A long thin shaft brings the drive for a robot's tool flange from the elbow to the wrist, inside another turning tube. Places are distances behind the wrist centre.

- Front: a mitre gear with a 10 mm bore and a 3 mm keyway, from 11.4 to 30 mm, drawn on by an M4 screw and washer.
- Bearings, all of 10 mm bore: at 30 to 35, 434 to 438, 853 to 857 and 1,195 to 1,200 mm.
- Rear: a coupling with a 10 mm bore and a 3 mm keyway, from 1,200 to 1,221 mm.
- The middle bearings are pushed on from the ends. The shaft is drawn in and out of the tube with them, through a 15.4 mm bore.
- Torque: 4.8 N m at most, both ways. Speed: up to 4,670 rpm.
- It runs dry between the bearings; 600 a year.

Gear, bearings and coupling all have 10 mm bores, so the shaft is one ground bar of 42CrMo4, 1,208 mm long, sawn from 10.5 mm stock. Turning something so slender would only make it whip.

The longest span is 419 mm. Taken as simply supported, it whirls at about 6,700 rpm, well above 4,670. At the 1.8 mm deep keyseats a core of 8.2 mm remains, and 4.8 N m puts about 44 MPa on it.

Between the bearing seats the shaft is ground down to 9.8 mm. The middle bearings then slide freely over most of the length and press on only over the end seats, 33 mm long at the front and 35 mm at the rear, and at their places. Both ends have slim 30° lead-ins for the same reason. Each end has a keyseat, and the nose an M4 thread for the gear's screw.

CAD program (OpenSCAD, mm):

```openscad
// Flange shaft.

$fn = 96;
eps = 0.01;

FOREARM = 1025;
PITCH = 0.7;              // M4
KEY = [3, 1.8, 12];       // width, depth in the shaft, length
SMALL_MITRE = [1.5, 20, 6.5];  // module, teeth, face
BEND_TUBE_END = -175;
SHAFT_END = -195;
SPLICES = [-430, -849];
STEADIES = [for (x = SPLICES) x - 4];

function core_drill(m, pitch) = round((m - pitch + 0.01) * 10) / 10;

// From the apex to a mitre gear's front face.
function mitre_front(gear) =
    let (cone = gear[0] * gear[1] / sqrt(2))
    round(((cone + 1.25 * gear[0]) * (1 - gear[2] / cone) / sqrt(2) + 0.1) * 10) / 10;

SHAFT_KEYS = [-22, SHAFT_END + 9 - FOREARM];
SHAFT_D = 10;
GROUND_LEAD = 0.35;
SHAFT_WAIST = 9.8;
SHAFT_WAISTS = [  // between the bearings' seats
    [-45, STEADIES[0] + 6],
    [STEADIES[0] - 10, STEADIES[1] + 6],
    [STEADIES[1] - 10, BEND_TUBE_END + 15 - FOREARM]
];
SHAFT_NOSE = -mitre_front(SMALL_MITRE) - 0.4;
SHAFT_REAR = SHAFT_END - FOREARM;

// A tapped blind hole in the nose, drilled two pitches deeper.
module threaded(at, m, depth, pitch) {
    translate([at - depth, 0, 0])
        rotate([0, 90, 0])
            cylinder(d = m, h = depth + eps);
    translate([at - depth - 2 * pitch, 0, 0])
        rotate([0, 90, 0])
            cylinder(d = core_drill(m, pitch), h = depth + 2 * pitch + eps);
}

// The seat of a parallel key, on top of a shaft that lies along x.
module keyseat(d, x) {
    width = KEY[0];
    depth = KEY[1];
    length = KEY[2];
    hull()
        for (side = [-1, 1])
            translate([x + side * (length - width) / 2, 0, d / 2 - depth])
                cylinder(d = width, h = depth + 1);
}

// Half the shaft's section: radius, height along the shaft.
module shaft_profile() {
    r = SHAFT_D / 2;
    lead = GROUND_LEAD / tan(30);  // a lead-in of 30 degrees
    difference() {
        polygon([
            [0, SHAFT_REAR],
            [r - GROUND_LEAD, SHAFT_REAR],
            [r, SHAFT_REAR + lead],
            [r, SHAFT_NOSE - lead],
            [r - GROUND_LEAD, SHAFT_NOSE],
            [0, SHAFT_NOSE]
        ]);
        for (w = SHAFT_WAISTS)
            translate([SHAFT_WAIST / 2, w[1]])
                square([1, w[0] - w[1]]);
    }
}

difference() {
    rotate([0, 90, 0])
        rotate_extrude()
            shaft_profile();
    threaded(SHAFT_NOSE, 4, 10, PITCH);
    for (x = SHAFT_KEYS)
        keyseat(SHAFT_D, x);
}
```
